This link joins a driven arm to the pen of a toy plotter, and it holds the pen's clamp. The pen's axis is the datum. z = 0 lies 3.8 mm below the driven arm's underside.

At 114 mm from the pen, a 4.6 mm post comes down from the arm to z 0.9. An 8 × 0.8 mm washer and a 2.2 mm screw go on its end, and an 11 mm cap, 2.2 mm thick, must hide them. A 7 mm spring presses the link down with 3 N.

A sleeve round the pen ends at z 0. It is 12.2 mm across there with a 10.2 mm bore, widens upward by 0.75 degrees a side, and mustn't turn in this link. Another link turns on it above z 10.4.

An M4 × 14 screw with a 16 mm hand knob meets the pen at z 4.2, 140 degrees clockwise from the link as seen from above, through a thin M4 nut. A child's grip puts about 150 N along it. The pen weighs 10 g. We make 50,000 a year.

The link must stay light yet not sag, so it is an ABS moulding, 10 × 6.6 mm, cored from below by four pockets under a 2 mm top. With a second moment of area of about 136 mm⁴, the pen bends it by 0.1 × 114³ / (3 × 2,200 × 136) = 0.17 mm.

The elbow's eye is 2.4 mm thick. Its washer seat is level with the post's end, so the tightened screw doesn't pinch the link. The cap's seat is underneath.

The 20 mm collar stops at z 10.3, just under the next link. A ledge and a small key locate the sleeve, which is cemented in.

The nut drops into a slot from above, and the link over it keeps it there. The screw pushes the nut outward, so the wall on that side is 2.5 mm thick; over-tightening has to be tested. One slide forms the screw's hole. Small pockets core the collar's thick ring.

The model, in CadQuery:

```python
"""Left forearm. The thumbscrew's axis is x."""

import math
import cadquery as cq

WALL = 2  # the top over the pockets
RIB = 1.2
DRAFT = 1
FINE_DRAFT = 0.75  # bosses and bores
SHUT_DRAFT = 3  # where the mould's halves shut on each other
PLAY = 0.1  # a side, between pieces that slip together
RUN = 0.15  # between greased mouldings that turn on each other
GLUE_PLAY = 0.06  # on the diameter
FOREARM_L = 114
LINK_W, LINK_H, LINK_ROUND, LINK_GAP = 10, 6.6, 2.4, 0.5
POCKET_W, POCKET_PITCH = 4.4, 22  # coring under the links
ELBOW_D, ELBOW_BLEND, CAP_D = 18, 4, 11
CAP_H = 2.2
POST_D = 4.6
ELBOW_FLOOR = 2.4
WASHER_D = 8
COLLAR_D = 20
COLLAR_ROUND = 3
PEN_BORE = 10.2
SLEEVE_D = 12.2
SLEEVE_FLANGE_T = 1.2
COLLAR_CORE_R, COLLAR_CORE, COLLAR_CORE_DEPTH = 8, (1.3, 4.4), 7  # coring in the collar's ring
CLAMP_ANGLE, CLAMP_Z, CLAMP_W, CLAMP_FACE = 40, 4.2, 12, 12.8  # the thumbscrew, from the left forearm's line
NUT_AF = 7
NUT_T = 2.2
NUT_AT = 8
BOLT_D = 4


def lean(height, draft=DRAFT):
    return abs(height) * math.tan(math.radians(draft))


LEVEL = LINK_H + LINK_GAP
COLLAR_TOP = 2 * LEVEL - LINK_H / 2 - 0.6
RING_TOP = LINK_H / 2 + 0.5


def taper(d, root, tip, draft=FINE_DRAFT):
    """A round post or hole along z, d across at its tip and wider at its root."""
    height, base, way = abs(tip - root), cq.Vector(0, 0, root), cq.Vector(0, 0, tip - root)
    if not draft:
        return cq.Workplane(obj=cq.Solid.makeCylinder(d / 2, height, base, way))
    return cq.Workplane(obj=cq.Solid.makeCone(d / 2 + lean(height, draft), d / 2, height, base, way))


def pad(length, width, root, tip, draft=DRAFT, radius=0):
    """An oblong rib or pocket along z, to size at its root and narrower at its tip."""
    outline = cq.Sketch().rect(length, width)
    if radius:
        outline = outline.vertices().fillet(radius)
    plane = cq.Plane(origin=(0, 0, root), xDir=(1, 0, 0), normal=(0, 0, tip - root))
    return cq.Workplane(plane).placeSketch(outline).extrude(abs(tip - root), taper=draft)


def link(start, end):
    """A rounded bar along x, which blends into an elbow's hub at its end."""
    side, hub = LINK_W / 2, ELBOW_D / 2
    # the blend's centre, from the hub's
    blend_y = side + ELBOW_BLEND
    blend_x = math.sqrt((hub + ELBOW_BLEND) ** 2 - blend_y**2)
    share = hub / (hub + ELBOW_BLEND)
    touch_x, touch_y = end - blend_x * share, blend_y * share
    return (
        cq.Workplane("XY")
        .moveTo(start, -side)
        .lineTo(end - blend_x, -side)
        .tangentArcPoint((touch_x, -touch_y), relative=False)
        .threePointArc((end + hub, 0), (touch_x, touch_y))
        .tangentArcPoint((end - blend_x, side), relative=False)
        .lineTo(start, side)
        .close()
        .extrude(LINK_H / 2, both=True)
        .faces("|Z")
        .edges("not |Y")
        .fillet(LINK_ROUND)
    )


def pockets(start, end):
    """The coring under a bar, with cross ribs between."""
    count = max(round((end - start) / POCKET_PITCH), 1)
    step = (end - start + RIB) / count
    pocket = pad(step - RIB, POCKET_W, -LINK_H / 2, LINK_H / 2 - WALL, DRAFT, 1.5)
    return [pocket.translate((start + (k + 0.5) * step - RIB / 2, 0, 0)) for k in range(count)]


def forearm():
    """From the pen's axis to the elbow's eye, whose cap lies underneath."""
    face, floor = -LINK_H / 2, LINK_H / 2 - ELBOW_FLOOR
    bar = link(COLLAR_D / 2 - 3.5, FOREARM_L)
    for pocket in pockets(COLLAR_D / 2 + 0.3, FOREARM_L - ELBOW_D / 2 + 1.5):
        bar = bar.cut(pocket)
    eye = [
        taper(CAP_D, face, face + CAP_H, 0),  # the cap's seat, and room for the washer
        taper(WASHER_D + 1.6, face, floor),
        taper(POST_D + RUN, face, -face, 0),
        taper(POST_D, -face, -face - 0.4, 45),
    ]
    for hole in eye:
        bar = bar.cut(hole.translate((FOREARM_L, 0, 0)))
    return bar


def sleeve_seat(less=0):
    return taper(SLEEVE_D - less, 2 * LEVEL + RING_TOP - SLEEVE_FLANGE_T - 0.2, 0, FINE_DRAFT)


def sleeve_key():
    """It lines the sleeve's hole up with the thumbscrew."""
    return pad(2, 1.4, 0, 1.2, SHUT_DRAFT).translate((0, SLEEVE_D / 2, 0))


def clamp_hole():
    hole = taper(BOLT_D + 0.3, CLAMP_FACE + 1, PEN_BORE / 2 - 1, FINE_DRAFT)
    return hole.rotate((0, 0, 0), (0, 1, 0), 90).translate((0, 0, CLAMP_Z))


low = -LINK_H / 2 - 0.5
arm = (
    taper(COLLAR_D - 2 * lean(COLLAR_TOP, FINE_DRAFT), 0, COLLAR_TOP)
    .union(taper(COLLAR_D - 2 * lean(low), 0, low, DRAFT))
    .faces("<Z")
    .edges()
    .fillet(COLLAR_ROUND)
)

# the nut's housing
for end in (COLLAR_TOP, -2):
    arm = arm.union(pad(8, CLAMP_W, 0, end, FINE_DRAFT, 1.5).translate((CLAMP_FACE - 4, 0, 0)))

arm = (
    arm.union(forearm().rotate((0, 0, 0), (0, 0, 1), 180 - CLAMP_ANGLE))
    .cut(sleeve_seat(-GLUE_PLAY))
    .cut(taper(PEN_BORE + 0.6, low, 0, DRAFT))
    .cut(taper(SLEEVE_D, COLLAR_TOP, COLLAR_TOP - 0.5, 45))
    .union(sleeve_key())
)

nut_slot = pad(NUT_T + 0.4, NUT_AF + 0.5, COLLAR_TOP, CLAMP_Z - NUT_AF * 0.585, FINE_DRAFT, 0.4)
arm = arm.cut(nut_slot.translate((NUT_AT + NUT_T / 2 - PLAY, 0, 0)))

core = pad(*COLLAR_CORE, COLLAR_TOP, COLLAR_TOP - COLLAR_CORE_DEPTH, FINE_DRAFT, 0.6).translate((COLLAR_CORE_R, 0, 0))
for k in range(5):
    arm = arm.cut(core.rotate((0, 0, 0), (0, 0, 1), 66 + k * 285 / 5))

result = arm.cut(clamp_hole())
```
